A radio-controlled sled of about one tonne has a welded steel frame. This member ties its two side rails together and carries equipment between them.

- The rails' inner faces are 1,118.4 mm apart. They are 88.9 mm high, and their tops are the datum.
- Flat decks lie across rail and member, so its top is level with the datum.
- Steel bearers for an engine run beneath, with their tops 50.8 mm below the datum.
- Worst load: 1.5 kN down at mid-length, or 1.5 kN along the sled on a bracket that reaches 300 mm below the member's middle.
- Outdoors, in rain and dust.
- Three a year, all alike.

The bracket load twists the member as well as bending it, so I choose a closed section; an open channel would twist far more easily. Mild steel square tube welds straight to the rails and needs only a saw and a drill.

The space between decks and bearers sets the height at 50.8 mm. With a 4.76 mm wall, 1.5 kN at mid-length gives 1,500 × 1,118 / 4 over 11,400 mm³, or 37 MPa, taking the ends as free to turn. The bracket's moment of about 450 N m splits between the two ends and adds about 11 MPa of shear.

Both ends are cut square, 1,118.4 mm apart, to fit between the rails. Welding closes them, so a 7 mm hole in the underside, 102 mm from one end, lets hot air out and later drains the tube.

The part in FreeCAD (millimetres):

```python
"""Crossmember. The origin is on its axis at one end, z runs along it and y is up; the rails' tops are at y = 25.4."""

import FreeCAD as App
import Part
from FreeCAD import Vector

HEAVY_WALL = 4.76
TUBE_CORNER = 1.5  # outer corner radius of square tube, in walls
VENT_D = 7
FRAME_W = 1220
RAIL_W = 50.8
BAY_Y = FRAME_W / 2 - RAIL_W
CROSS = 50.8
Y, Z = Vector(0, 1, 0), Vector(0, 0, 1)


def at(origin, z=Z):
    """A place: the piece's origin, and the way of its z axis."""
    return App.Placement(Vector(*origin), App.Rotation(Z, z))


def rounded_bar(width, height, radius, length):
    bar = Part.makeBox(width, height, length, Vector(-width / 2, -height / 2, 0))
    corners = [e for e in bar.Edges if abs(e.CenterOfMass.z - length / 2) < 0.001]
    return bar.makeFillet(radius, corners)


def square_tube(width, height, wall, length, holes=()):
    """Tube along z from 0; holes are (place, diameter) through one wall."""
    outer = rounded_bar(width, height, TUBE_CORNER * wall, length)
    inner = rounded_bar(width - 2 * wall, height - 2 * wall, (TUBE_CORNER - 1) * wall, length)
    tube = outer.cut(inner)
    for place, diameter in holes:
        drill = Part.makeCylinder(diameter / 2, 4 * wall, Vector(0, 0, -2 * wall))
        tube = tube.cut(drill.transformed(place.toMatrix()))
    return tube


CROSS_VENT = (at((0, -CROSS / 2, 2 * CROSS), -Y), VENT_D)


def make_crossmember():
    return square_tube(CROSS, CROSS, HEAVY_WALL, 2 * BAY_Y, holes=[CROSS_VENT])


result = make_crossmember()
Part.show(result)
```
